A folding drone needs 2,000 right arms a year, each carrying a motor that lifts with 4.4 N, 116.5 mm from a vertical pivot, on M3 holes crossed at 16 mm along the arm and 19 mm across it. With the pivot as origin, the arm along +y and angles anticlockwise from +x, the hub turns on 8 mm spigots between faces 12.6 mm apart; a body lug 3 mm wide and 4 mm high, on a 7.7 mm radius, with round ends centred at 0 and 50° folded, -119 and -69° open, must end the swing; a sprung collar, 2.6 mm high and tapering down from 8.6 to 7.7 mm, locks it from 16.5 mm out, at 290° folded and 171° open. A leg hinges on an M3 screw at y = 98 mm, 8.8 mm below the arm's top, needs 8.9 mm for eye and washer, and stands 25° past upright; a 13 x 24 x 6 mm speed controller hangs underneath.

The motor's lift bends the arm most near the hub, so I make it a channel, open below: 12.6 mm deep, 22 mm wide at the root and 19 mm near the motor, with 2 mm walls under a 3.5 mm web. The full depth ends at y = 72 mm; from there the walls rise, and from y = 90 mm the sides are 4.4 mm deep. Across the first openings in the web the walls alone carry 4.4 x 96 = 420 N mm, about 4 MPa. That is little for PA6-GF30, which moulds the whole arm in one piece.

A 29 mm flange round the hub has two notches with the collar's taper, so the catch wedges without play. The lug runs in an arc groove 3.4 mm wide, whose ends stop the swing.

The motor pad is 31 mm across and 3 mm thick, with four radial slots for the motor's screws. Below the web, two cheeks hold the leg, with a seat for its washer, a trap for its nut and a wall that it leans on. Only the hinge hole needs a slide in the mould.

CAD program (FreeCAD, mm):

```python
"""Right arm. The pivot is the z axis, and z = 0 is the ground under the folded craft: the hub lies from z = 27.2 to 39.8.
make_left_arm draws the mirror image, so x and the angles run the other way there."""

import FreeCAD as App
import Part
from FreeCAD import Vector
from math import atan, cos, degrees, radians, sin, sqrt, tan

SIDES = (1, -1)


def polar(radius, angle, x=0, y=0):
    return x + radius * cos(radians(angle)), y + radius * sin(radians(angle))


WALL = 2
PLATE = 2.5
DRAFT = 1
FINE_DRAFT = 0.5
PLAY = 0.2
M3_HOLE = 3.3
BELLY, LID = 24.5, 40  # undersides of the lower and the upper body
TRAY = BELLY + PLATE
ARM_L = 116.5
FOLDED = 5
OPEN = 124
SWING = OPEN - FOLDED
ARM_LOW, ARM_TOP, WEB, PAD_LOW = TRAY + PLAY, LID - PLAY, 3.5, 35.4
WEB_LOW = ARM_TOP - WEB
HUB_R, WAIST, PAD_R, FLARE_R = 11, 9.4, 15.5, 25
SKIRT_END, SKIRT_RISE = 72, 90  # the side walls rise to the pad between these
FLANGE_R, FLANGE_T = 14.5, 2.4
SPIGOT_D = 8
STOP_W = 3
STOP_R = 7.7
STOP_ANGLE = 125
STOP_ARC = 50
WINDOW_FIRST, WINDOW_PITCH, WINDOWS, WINDOW_LONG, WINDOW_SHORT = 22, 8.25, 8, 9.5, 3.3
SLOT_IN, SLOT_OUT, SHAFT_HOLE, PAD_T = 7, 9.5, 6.4, 3  # the slots take hole spacings of 14 to 19, but along the arm the leg's wall leaves room for screw heads only up to 17
CATCH_R = 16.5
CATCH_ANGLE = -115
COLLAR_D = 8.6
COLLAR_L = 2.6
COLLAR_TAPER = 10
LEG_T = 4.4
SPLAY = 25
LEG_Y = 98
LEG_Z = 31
CHEEK_IN = 4.25
CHEEK_OUT = 7.5
HEEL = 4.25
WASHER_D = 7
WASHER_SEAT = 4.65
NUT_SEAT = 6.5
NUT_TRAP = 5.65


def line(a, b):
    return Part.LineSegment(a, b).toShape()


def arc(a, b, c):
    return Part.Arc(a, b, c).toShape()


def outline(*corners):
    """A closed convex outline; a third number rounds that corner.
    Like every profile here, it is a function that draws the wire at level z, with its sides moved in by inset."""
    if sum(a[0] * b[1] - b[0] * a[1] for a, b in zip(corners, corners[1:] + corners[:1])) < 0:
        corners = corners[::-1]

    def profile(inset, z):
        points = [Vector(c[0], c[1], z) for c in corners]
        bends = []
        for i, corner in enumerate(corners):
            before = (points[i] - points[i - 1]).normalize()
            after = (points[(i + 1) % len(points)] - points[i]).normalize()
            n1, n2 = Vector(-before.y, before.x, 0), Vector(-after.y, after.x, 0)
            tip = points[i] + (n1 + n2) * (inset / (1 + n1.dot(n2)))
            if len(corner) > 2 and corner[2]:
                radius = corner[2] - inset
                setback = radius * tan(before.getAngle(after) / 2)
                first, last = tip - before * setback, tip + after * setback
                middle = first + n1 * radius - (n1 + n2).normalize() * radius
                bends.append((first, middle, last))
            else:
                bends.append((tip,))
        edges = []
        for i, bend in enumerate(bends):
            if len(bend) == 3:
                edges.append(arc(*bend))
            edges.append(line(bend[-1], bends[(i + 1) % len(bends)][0]))
        return Part.Wire(edges)

    return profile


def both_sides(*corners):
    """An outline that is the same left and right, from the corners of its +x half."""
    return outline(*corners, *[(-x, *rest) for x, *rest in reversed(corners)])


def rect(x0, x1, y0, y1):
    return outline((x0, y0), (x1, y0), (x1, y1), (x0, y1))


def arc_slot(radius, start, sweep_angle, width):
    end = start + sweep_angle

    def profile(inset, z):
        half = width / 2 - inset

        def at(r, angle):
            return Vector(*polar(r, angle), z)

        start_tip = Vector(*polar(half, start - 90, *polar(radius, start)), z)
        end_tip = Vector(*polar(half, end + 90, *polar(radius, end)), z)
        return Part.Wire([
            arc(at(radius + half, start), at(radius + half, (start + end) / 2), at(radius + half, end)),
            arc(at(radius + half, end), end_tip, at(radius - half, end)),
            arc(at(radius - half, end), at(radius - half, (start + end) / 2), at(radius - half, start)),
            arc(at(radius - half, start), start_tip, at(radius + half, start)),
        ])

    return profile


def prism(profile, start, end, draft):
    """A solid from one level to another; it narrows on the way."""
    inset = abs(end - start) * tan(radians(draft))
    return Part.makeLoft([profile(0, start), profile(inset, end)], True, True)


def disc(diameter, start, end, draft, x=0, y=0):
    """A round prism."""
    height = abs(end - start)
    way = Vector(0, 0, 1 if end > start else -1)
    return Part.makeCone(diameter / 2, diameter / 2 - height * tan(radians(draft)), height, Vector(x, y, start), way)


def across(corners, x0, x1):
    """A side view (y, z), extruded along x."""
    points = [Vector(x0, y, z) for y, z in corners]
    return Part.Face(Part.makePolygon(points + points[:1])).extrude(Vector(x1 - x0, 0, 0))


def motor_slots(y, low, top):
    half = M3_HOLE / 2
    slot = Part.Face(Part.Wire([
        line(Vector(SLOT_IN, -half, low), Vector(SLOT_OUT, -half, low)),
        arc(Vector(SLOT_OUT, -half, low), Vector(SLOT_OUT + half, 0, low), Vector(SLOT_OUT, half, low)),
        line(Vector(SLOT_OUT, half, low), Vector(SLOT_IN, half, low)),
        arc(Vector(SLOT_IN, half, low), Vector(SLOT_IN - half, 0, low), Vector(SLOT_IN, -half, low)),
    ])).extrude(Vector(0, 0, top - low))
    holes = [Part.makeCylinder(SHAFT_HOLE / 2, top - low, Vector(0, y, low))]
    for k in range(4):
        holes.append(slot.rotated(Vector(0, 0, 0), Vector(0, 0, 1), 90 * k).translated(Vector(0, y, 0)))
    return holes


def heel_stop(y, z, way):
    """Two points of the face that a standing leg leans on; way is the side to which it splays."""
    top = (HEEL - LEG_T / 2 * cos(radians(SPLAY))) / tan(radians(SPLAY)) - LEG_T / 2 * sin(radians(SPLAY))
    return [(y + way * (HEEL + drop * tan(radians(SPLAY))), z - top - drop) for drop in (0, 3)]


def hinge_seats(y, z, low, head):
    """In a leg's fork, open downward: a seat that centres the wave washer on the side of the screw's head, and a trap for the nut."""
    half = WASHER_D / 2 + 0.1
    a, b = Vector(0, y - half - 0.2, low - 1), Vector(0, y + half + 0.2, low - 1)
    c, d = Vector(0, y + half, z), Vector(0, y - half, z)
    seat = Part.Face(Part.Wire([line(a, b), line(b, c), arc(c, Vector(0, y, z + half), d), line(d, a)]))
    wider = (z - low) * tan(radians(FINE_DRAFT))
    trap = rect(-head * (NUT_SEAT - wider), -head * 10, y - NUT_TRAP / 2 - wider, y + NUT_TRAP / 2 + wider)
    return [seat.extrude(Vector(head * WASHER_SEAT, 0, 0)), prism(trap, low, z + 3.4, FINE_DRAFT)]


def arm_plan(inset, z):
    """Hub, tapering sides and motor pad, with a flare of FLARE_R from each side to the pad."""
    lean = atan((HUB_R - WAIST) / (ARM_L - 8))
    normal = Vector(cos(lean), sin(lean), 0)
    reach = HUB_R + FLARE_R
    along = ARM_L * cos(lean) - sqrt((PAD_R + FLARE_R) ** 2 - (reach - ARM_L * sin(lean)) ** 2)
    centre = normal * reach + Vector(-sin(lean), cos(lean), 0) * along
    to_pad = (Vector(0, ARM_L, 0) - centre).normalize()
    radius = FLARE_R + inset
    half = [
        normal * (HUB_R - inset),
        centre - normal * radius,
        centre + (to_pad - normal).normalize() * radius,
        centre + to_pad * radius,
    ]
    right = [Vector(p.x, p.y, z) for p in half]
    left = [Vector(-p.x, p.y, z) for p in half]
    return Part.Wire([
        arc(left[0], Vector(0, inset - HUB_R, z), right[0]),
        line(right[0], right[1]),
        arc(right[1], right[2], right[3]),
        arc(right[3], Vector(0, ARM_L + PAD_R - inset, z), left[3]),
        arc(left[3], left[2], left[1]),
        line(left[1], left[0]),
    ])


def arm_half_width(y):
    return HUB_R + (WAIST - HUB_R) * y / (ARM_L - 8)


def make_left_arm():
    groove_w, slack = STOP_W + 2 * PLAY, degrees(PLAY / STOP_R)
    clevis_from, clevis_to = LEG_Y - 5, LEG_Y + HEEL + 2.6
    arm = prism(arm_plan, ARM_LOW, ARM_TOP, DRAFT)
    arm = arm.fuse(Part.makeCylinder(FLANGE_R, FLANGE_T, Vector(0, 0, ARM_LOW))).removeSplitter()
    for turn in (FOLDED, OPEN):
        arm = arm.cut(disc(COLLAR_D, TRAY + COLLAR_L, TRAY, COLLAR_TAPER, *polar(CATCH_R, CATCH_ANGLE + turn)))
    # channel, with side walls that rise to the motor pad
    channel = both_sides((arm_half_width(15) - WALL, FLANGE_R + 0.5), (arm_half_width(92) - WALL, clevis_from - 1))
    arm = arm.cut(prism(channel, ARM_LOW, WEB_LOW, DRAFT))
    arm = arm.cut(prism(both_sides((7.5, HUB_R + 0.5, 1), (7.5, FLANGE_R + 3)), ARM_LOW, WEB_LOW, DRAFT))
    arm = arm.cut(across([(SKIRT_END, ARM_LOW), (SKIRT_RISE, PAD_LOW), (ARM_L + 20, PAD_LOW), (ARM_L + 20, ARM_LOW)], -20, 20))
    arm = arm.cut(disc(2 * (PAD_R - WALL - 0.5), PAD_LOW, ARM_TOP - PAD_T, DRAFT, 0, ARM_L))
    for hole in motor_slots(ARM_L, WEB_LOW, ARM_TOP + 1):
        arm = arm.cut(hole)
    # lattice
    for k in range(WINDOWS):
        y = WINDOW_FIRST + k * WINDOW_PITCH
        inner, outer = (WINDOW_LONG / 2, WINDOW_SHORT / 2) if k % 2 else (WINDOW_SHORT / 2, WINDOW_LONG / 2)
        edge = arm_half_width(y) - WALL - 0.35
        for side in SIDES:
            window = outline((side, y - inner, 0.7), (side * edge, y - outer, 0.7), (side * edge, y + outer, 0.7), (side, y + inner, 0.7))
            arm = arm.cut(prism(window, ARM_TOP, WEB_LOW, DRAFT))
    # hub: bore, the stop lug's groove, and a pocket that keeps the walls even
    arm = arm.cut(disc(SPIGOT_D + PLAY + 0.05, ARM_LOW, ARM_TOP, FINE_DRAFT))
    groove = arc_slot(STOP_R, STOP_ANGLE + FOLDED + slack, SWING + STOP_ARC - 2 * slack, groove_w)
    arm = arm.cut(prism(groove, ARM_LOW, WEB_LOW, FINE_DRAFT))
    pocket = arc_slot(STOP_R, STOP_ANGLE + STOP_ARC + OPEN + 44, 360 - SWING - STOP_ARC - 88, groove_w)
    arm = arm.cut(prism(pocket, ARM_LOW, WEB_LOW, FINE_DRAFT))
    # clevis of the leg, with its stop for each end of the swing
    clevis = rect(-CHEEK_OUT - 0.05, CHEEK_OUT + 0.05, clevis_from, clevis_to)
    arm = arm.fuse(prism(clevis, ARM_TOP - PAD_T, LEG_Z - 6, FINE_DRAFT)).removeSplitter()
    gap = rect(-CHEEK_IN - 0.05, CHEEK_IN + 0.05, clevis_from - 2, LEG_Y + HEEL)
    arm = arm.cut(prism(gap, LEG_Z - 6, WEB_LOW, FINE_DRAFT))
    top, low = heel_stop(LEG_Y, LEG_Z, 1)
    arm = arm.cut(across([(clevis_from - 1, LEG_Z - 1), (LEG_Y - 2.5, LEG_Z - 4.4), (LEG_Y + 2.5, LEG_Z - 4.4), top, low, (clevis_from - 1, low[1])], -10, 10))
    arm = arm.cut(Part.makeCylinder(M3_HOLE / 2, 20, Vector(-10, LEG_Y, LEG_Z), Vector(1, 0, 0)))
    for seat in hinge_seats(LEG_Y, LEG_Z, LEG_Z - 6, 1):
        arm = arm.cut(seat)
    arm = arm.fuse(prism(rect(-0.8, 0.8, LEG_Y - 40, LEG_Y - 34), WEB_LOW, LEG_Z + LEG_T / 2, DRAFT))
    return arm.removeSplitter()


result = make_left_arm().mirror(Vector(0, 0, 0), Vector(1, 0, 0))
Part.show(result)
```
